Where a landing strut meets its skid, a joint is needed that can be undone in a field after a bad landing. Each quadcopter has four, so plan for 480 a year.

Both are 20 mm carbon tubes with 1 mm walls, and they meet at 90°. Datum: the skid's axis where the strut's axis crosses it, Z up the strut. The skid runs straight through. The strut ends at Z 20. Each has a 3.4 mm cross hole, square to both tubes: the skid's at Z 0, the strut's at Z 47.

In a landing at twice the weight the skid pushes up with 196 N, of which 67 N acts across the strut. The skid must neither turn nor slide. Either tube may be 0.1 mm oversize. The joint drags through grass and grit.

Thin carbon tubes want an even grip, so the tee clamps both, and cross bolts stop turning and sliding. It is milled from 6061-T6, bored while still a block, then shaped to 24 mm round barrels and anodised. The walls are about 1.9 mm.

One 1.5 mm slit, from the skid's axis to the top, frees both bores. Two M3 pinch screws in ears beside the strut, at Z 13, close it on the skid. The strut's end stays above them at Z 20, so they are not held open by it. The bolt through the strut at Z 47 closes the upper part. A second bolt goes through the skid.

The strut stands on a ledge, which takes the landing push directly. Below it the bore narrows to 18 mm. The strut's bore has 0.15 mm of play for oversize tube, the skid's 0.05 mm for a closer grip. An oversize skid is up to 0.05 mm thicker than its bore, and the slit springs open to let it in. The barrel is 60 mm high, so 40 mm of strut is held.

The model, in CadQuery:

```python
"""Tee."""

import cadquery as cq

M3 = 3
M3_FREE = 3.2
TUBE_PLAY = 0.15  # a clamp's bore over its stock tube, which may be 0.1 oversize
LEAD_IN = 0.5
SLIT = 1.5
STRUT_D = 20
CLAMP_D = 24
CLAMP_BORE = STRUT_D + TUBE_PLAY
TEE_H, TEE_L = 60, 33
TEE_SEAT, TEE_RELIEF_D, TEE_RELIEF_Z = 20, 18, 12  # the strut ends over the pinch screws, so that they close on the skid
SKID_BORE = STRUT_D + 0.05  # closer than the strut's seat; the slit springs open for an oversize tube
TEE_EAR_W, TEE_PINCH = 16, 13
TEE_BOLT_Z, TEE_SPOT_D, TEE_SPOT_W = 47, 7, 22.8
ON_Z = (True, True, False)


def tee_ears():
    return (
        cq.Workplane("XY")
        .box(TEE_L, TEE_EAR_W, TEE_L / 2, centered=ON_Z)
        .edges("|Y and >Z")
        .fillet(TEE_L / 2 - TEE_PINCH)
    )


def skid_bore():
    end, radius = TEE_L / 2, SKID_BORE / 2
    return (
        cq.Workplane("XY")
        .polyline([
            (-end, 0),
            (-end, radius + LEAD_IN),
            (-end + LEAD_IN, radius),
            (end - LEAD_IN, radius),
            (end, radius + LEAD_IN),
            (end, 0),
        ])
        .close()
        .revolve(360, (0, 0, 0), (1, 0, 0))
    )


part = (
    cq.Workplane("ZY")
    .circle(CLAMP_D / 2)
    .extrude(TEE_L / 2, both=True)
    .union(cq.Workplane("XY").circle(CLAMP_D / 2).extrude(TEE_H))
    .union(tee_ears())
    .cut(skid_bore())
)

top = cq.Workplane("XY", origin=(0, 0, TEE_H))
part = (
    part.copyWorkplane(top)
    .pushPoints([(0, 0)])
    .cskHole(CLAMP_BORE, CLAMP_BORE + 2 * LEAD_IN, 90, depth=TEE_H - TEE_SEAT)
    .copyWorkplane(top)
    .pushPoints([(0, 0)])
    .hole(TEE_RELIEF_D, TEE_H - TEE_RELIEF_Z)
)

part = (
    part.copyWorkplane(cq.Workplane("ZX", origin=(0, TEE_EAR_W / 2, 0)))
    .pushPoints([(TEE_PINCH, -TEE_PINCH), (TEE_PINCH, TEE_PINCH)])
    .cboreHole(M3, M3_FREE, TEE_EAR_W / 2)
)

# cross bolts
spot_depth = (CLAMP_D - TEE_SPOT_W) / 2
part = (
    part.copyWorkplane(cq.Workplane("XZ", origin=(0, -CLAMP_D / 2, 0)))
    .pushPoints([(0, 0), (0, TEE_BOLT_Z)])
    .cboreHole(M3_FREE, TEE_SPOT_D, spot_depth, depth=CLAMP_D / 2)
    .copyWorkplane(cq.Workplane("ZX", origin=(0, CLAMP_D / 2, 0)))
    .pushPoints([(0, 0), (TEE_BOLT_Z, 0)])
    .cboreHole(M3_FREE, TEE_SPOT_D, spot_depth, depth=CLAMP_D / 2)
)

result = part.cut(cq.Workplane("XY").box(2 * TEE_L, SLIT, TEE_H, centered=ON_Z))  # one slit frees both bores
```
